The pointer of a magnetic tachometer stands where the magnet's drag balances this spring, so its torque must rise evenly with angle.

- Inner end: on a brass collet, 3.5 mm outside, 1 mm long, turning with the pointer, which runs clockwise seen from the front as the speed rises.
- Outer end: on a fixed brass tongue, 2 mm wide and 0.5 mm thick, its inner face 6.65 mm from the axis; it rises past the collet's full length.
- Wind: 9° at rest, 266° at full scale.
- Torque at full scale: 0.15 to 0.3 N mm.
- Room: 9 mm radius, but only 7.5 mm toward the counter drums, whose teeth reach in above the axis; axially from 0.3 mm behind the collet to 1 mm in front of it.
- Coils must not touch one another; engine vibration, -20 to +65 °C.
- It must not take a set or be magnetic.
- 3,000 a year.

Phosphor bronze is springy, non-magnetic and easy to solder to brass at both ends. I coil it from flat wire, 0.1 × 0.8 mm, and stress relieve it.

A flat spiral fits the low room. The first half turn lies round the collet and is soldered there. Six free turns follow at 0.8 mm pitch, which leaves 0.7 mm between coils, and the last arrives at the tongue's inner face. The free length is π × 12 × 4.4 = 166 mm.

At 266 degrees, or 4.64 rad, the torque is 110,000 × 0.8 × 0.1³ / 12 × 4.64 / 166 = 0.2 N mm. The stress is 6 × 0.205 / (0.8 × 0.1²) = 154 MPa, low for this bronze.

The tail runs straight for 1 mm, then hooks back round the tongue with 0.1 mm left for solder, so the joint doesn't rely on one face.

The model, in OpenSCAD:

```openscad
/*
Hairspring. Half turns of growing radius: the first is soldered round the collet, and the tail round the tongue, which is lever_t thick.

Z = 0 is the middle of the collet's length, and +Z points to the front.
*/

$fn = 96;

collet_d = 3.5;
lever_t = 0.5;
hook_w = 2;
solder_gap = 0.1;
hair_t = 0.1;  // 0.2 N mm and 150 MPa at full scale
hair_w = 0.8;
hair_pitch = 0.8;
hair_turns = 6;
hair_radii = [for (k = [0 : 2 * hair_turns]) (collet_d + hair_t + k * hair_pitch) / 2];
hook_bend = (lever_t + solder_gap + hair_t) / 2;
hook_x = hair_radii[2 * hair_turns] + hook_bend;
bend_in = hook_bend - hair_t / 2;
bend_out = hook_bend + hair_t / 2;

// Half turns as [centre x, radius, start angle]: even ones run below the centre to +x, odd ones above it to -x
coils = [for (k = [0 : 2 * hair_turns]) [-(k % 2) * hair_pitch / 2, hair_radii[k], k % 2 == 0 ? 180 : 0]];

// Points of a half turn from angle a, without its first point; way is 1 for counterclockwise, -1 for clockwise
function half_turn(centre, r, a, way) =
    let (n = $fn / 2)
    [for (i = [1 : n]) centre + r * [cos(a + way * 180 * i / n), sin(a + way * 180 * i / n)]];

module spring() {
    polygon([
        // Out along the inner side of the hair
        [-collet_d / 2, 0],
        for (c = coils) each half_turn([c[0], 0], c[1] - hair_t / 2, c[2], 1),

        // Round the hook and back
        [hook_x - bend_out, hook_w / 2],
        each half_turn([hook_x, hook_w / 2], bend_out, 180, -1),
        [hook_x + bend_out, -hook_w / 2],
        [hook_x + bend_in, -hook_w / 2],
        [hook_x + bend_in, hook_w / 2],
        each half_turn([hook_x, hook_w / 2], bend_in, 0, 1),
        [hook_x - bend_in, 0],

        // Home along the outer side
        for (k = [len(coils) - 1 : -1 : 0])
            let (c = coils[k])
            each half_turn([c[0], 0], c[1] + hair_t / 2, c[2] + 180, -1)
    ]);
}

linear_extrude(height = hair_w, center = true)
    spring();
```
